This is the front edge of a mini sumo robot, which slides along the ring and gets under the opponent. It is glued to a steel ramp, 89 mm wide, that climbs at 22°; measured up the slope from the line where the blade's top face would meet the ring, the ramp begins at 7.3 mm and ends at 21.5 mm in a step 0.44 mm high. Contest rules allow 100 mm of width, a 500 g opponent may ride on it, a head-on meeting pushes the edge rearward with 100 N, and 300 are needed a year.

A thin edge that must not bend calls for hard strip: 301 spring steel, 0.5 mm thick, laser-cut and then ground. It is 99 mm wide, so it covers the whole front within the rule.

The bevel is ground on the underside at the ramp's own 22°. It lies flat on the ring, with the edge at floor level. Run out to nothing, it would be 1.33 mm long and end in a 22° knife edge, 99 mm long, that can cut a hand and score the ring. So the edge is rounded to a radius of 0.15 mm, which takes it back by 0.15 x (1 / tan 11° - 1) = 0.6 mm and leaves 1.33 - 0.15 / tan 11° = 0.56 mm of the bevel flat on the ring.

Of the 100 N, 93 N runs along the blade into the step: 93 / (89 x 0.44) = 2.4 MPa. The other 37 N presses the blade down. Even if the ring gave the edge no support, it would only bend the 7.3 - 0.6 = 6.7 mm that overhang the ramp. Over the 93 mm of metal left there beside a slot, that is 37 x 6.7 / (93 x 0.5² / 6) = 64 MPa, little for hard strip.

Four openings stand in a row, centred 9.6 mm from the rounded edge.

CAD program (CadQuery, mm):

```python
"""Blade."""

from math import radians, tan
import cadquery as cq

WIDTH = 99
BLADE_L, BLADE_T, BLADE_ANGLE = 21.5, 0.5, 22
EDGE_R = 0.15  # places up the blade are from where the edge would lie if it were sharp
OPENING_Y, OPENING_W, OPENING_R = 10.2, 4.8, 1.8
ROUND_HOLE_X, ROUND_HOLE_D = -41.5, 5
T_SLOT_X, T_SLOT_W, T_SLOT_L, T_SLOT_R, T_STEM_L = -30, 6, 10, 2.2, 7.5
MID_SLOT_L, MID_LOBE_D, MID_SLOT_R = 10, 5.8, 1.2
END_SLOT_X, END_SLOT_L = 29, 7


def round_opening(x, diameter):
    return cq.Workplane("XY", origin=(x, OPENING_Y, 0)).circle(diameter / 2).extrude(BLADE_T)


def slot_opening(x, length, width, radius):
    return (
        cq.Workplane("XY", origin=(x, OPENING_Y, 0))
        .rect(length, width)
        .extrude(BLADE_T)
        .edges("|Z")
        .fillet(radius)
    )


# The bevel is ground on the underside and lies flat on the ring.
blade = (
    cq.Workplane("YZ")
    .polyline([
        (BLADE_T / tan(radians(BLADE_ANGLE)), 0),
        (BLADE_L, 0),
        (BLADE_L, BLADE_T),
        (0, BLADE_T),
    ])
    .close()
    .extrude(WIDTH / 2, both=True)
)
# Left sharp, the edge would cut hands and score the ring.
blade = blade.edges("<Y").fillet(EDGE_R)

result = (
    blade
    .cut(round_opening(ROUND_HOLE_X, ROUND_HOLE_D))
    .cut(slot_opening(T_SLOT_X, T_SLOT_W, T_SLOT_L, T_SLOT_R))
    .cut(slot_opening(T_SLOT_X + T_STEM_L / 2, T_STEM_L, OPENING_W, OPENING_R))
    .cut(slot_opening(0, MID_SLOT_L, OPENING_W, MID_SLOT_R))
    .cut(round_opening(0, MID_LOBE_D))
    .cut(slot_opening(END_SLOT_X, END_SLOT_L, OPENING_W, OPENING_R))
)
```
